Building water comes down one 6 in pipe and has to be shared evenly between three heat exchangers. Please design the main tube of that distributor; branches, end caps and bosses are separate parts that get welded to it.

Along the tube, with y = 0 under the incoming pipe:
- 6 in branch upwards at y = 0, bore 146.8 mm.
- 4 in branches to one side at y = 300, 640 and 980, bore 97.4 mm.
- Bosses of 37.7 mm diameter: a sensor on top between the first two exchangers, and a drain at the bottom under the inlet.

Flow is 4,900 l/min of water at up to 8 bar, and the wall must stand 24 bar. Tube and caps together may reach 200 mm past the outer branches; a cap takes about 52 mm. We make 300 a year.

An even split needs slow water in the tube. At 4,900 l/min a 6 in tube runs at 4.8 m/s. An 8 in one, 203.2 × 4.8 mm, runs at 2.8 m/s and has a third of the velocity pressure.

The material is 316 stainless tube from stock, sawn square and opened with hole saws. The holes are 140 mm for the inlet, 97 mm for the three exchangers and 38 mm for the two bosses. The sensor's hole is at y = 470, midway between its neighbours.

The wall is thicker than plain pressure needs. At 24 bar and 170 MPa, 1.4 mm would do, so the 140 mm hole takes away about 200 mm² of needed steel. The surplus wall beside it gives back roughly 400 mm², and no welded pad is required.

The tube runs 120 mm past the outer branches, 1,220 mm in all. That leaves 50 mm between the largest hole and the cap's weld.

The part in CadQuery (millimetres):

```python
"""Inlet header.

The finished tube starts at y = 0, so the incoming pipe is at y = 120.
PRIMARY_Y, HX_Y and SENSOR_Y count from the front of the whole unit, where that pipe is at 260.
"""

import cadquery as cq

D = 1650
TUBE = {4: (101.6, 2.1), 6: (152.4, 2.8), 8: (203.2, 4.8), 12: (304.8, 6)}  # size: outside, wall
PRIMARY_Y = (260, 1240)
NOZZLE, OVERRUN = 150, 120  # header axis to nozzle face, tube past the last nozzle
PORT_HOLE = {4: 97, 6: 140}  # hole saws
BOSS_HOLE = 38
HX_PORT = (75, 410)
HX_Y = (D / 2 - 340, D / 2, D / 2 + 340)
WATER_PORTS = [y + HX_PORT[0] for y in HX_Y]
SENSOR_Y = 730


def bore(size):
    return TUBE[size][0] - 2 * TUBE[size][1]


size = 8

start, end = PRIMARY_Y[0] - OVERRUN, max(WATER_PORTS) + OVERRUN

# Tube along y
header = (
    cq.Workplane("XZ")
    .circle(TUBE[size][0] / 2)
    .circle(bore(size) / 2)
    .extrude(-(end - start))
)

# Small nozzles, to the right
small_nozzles = (
    cq.Workplane("YZ")
    .pushPoints([(y - start, 0) for y in WATER_PORTS])
    .circle(PORT_HOLE[4] / 2)
    .extrude(NOZZLE)
)

# Large nozzle and sensor, up
large_nozzle = (
    cq.Workplane("XY")
    .center(0, PRIMARY_Y[0] - start)
    .circle(PORT_HOLE[6] / 2)
    .extrude(NOZZLE)
)
sensor = (
    cq.Workplane("XY")
    .center(0, SENSOR_Y - start)
    .circle(BOSS_HOLE / 2)
    .extrude(NOZZLE)
)

# Drain valve, down
drain_valve = (
    cq.Workplane("XY")
    .center(0, PRIMARY_Y[0] - start)
    .circle(BOSS_HOLE / 2)
    .extrude(-NOZZLE)
)

result = header.cut(small_nozzles).cut(large_nozzle).cut(sensor).cut(drain_valve)
```
